A mobile robot carriage is held to the hall floor by four drop-down feet. This part is the sole of one foot.

- An upright steel leg, 120 mm wide and 15 mm thick, stands on top. Its back face is the datum and lies against the carriage frame.
- A 12 mm upright steel rib runs outward from the middle of the leg.
- Two M16 floor anchors hold the sole. Their nuts must be reachable with a socket from above.
- The leg pulls up with 1.5 kN, and each foot takes 1.2 kN sideways at the bolts that hold the leg to the frame, 136 mm above the sole, when the robot stops hard.
- The sole may reach up to 165 mm out from the datum.
- Coolant and oil drip on it.
- 400 are needed a year.

The sole must pass the leg's pull to two anchors and leave room for a socket on each side of the rib.

I cut it by laser from 15 mm S235, which welds well to the leg and rib and needs no tooling. It is 120 mm wide, like the leg, and reaches 75 mm out.

The anchor holes are 18 mm, for M16 with some play for the drilled floor. They sit 45 mm from the datum and 33 mm either side of the middle. That puts each one 30 mm from the leg and the outer edge, and 27 mm from the rib and the side edge, so a socket fits all round.

Bending is mild. At the leg's front face, 1,500 N × 30 mm on a section of 120 × 15 mm gives 10 MPa. The sideways load, 136 mm up the leg, adds about 36 MPa even without the rib. The thickness is there for stiffness and for the welds.

The part in CadQuery (millimetres):

```python
"""Bracket head."""

import cadquery as cq

BRACKET_WIDTH = 120
BRACKET_REACH = 75
BRACKET_THICKNESS = 15
GUSSET = 12
ANCHOR_HOLE = 18

anchors = [((BRACKET_REACH + BRACKET_THICKNESS) / 2, side * (BRACKET_WIDTH + GUSSET) / 4) for side in (1, -1)]

result = (
    cq.Workplane("XY")
    .box(BRACKET_REACH, BRACKET_WIDTH, BRACKET_THICKNESS, centered=(False, True, False))
    .pushPoints(anchors)
    .circle(ANCHOR_HOLE / 2)
    .cutThruAll()
)
```
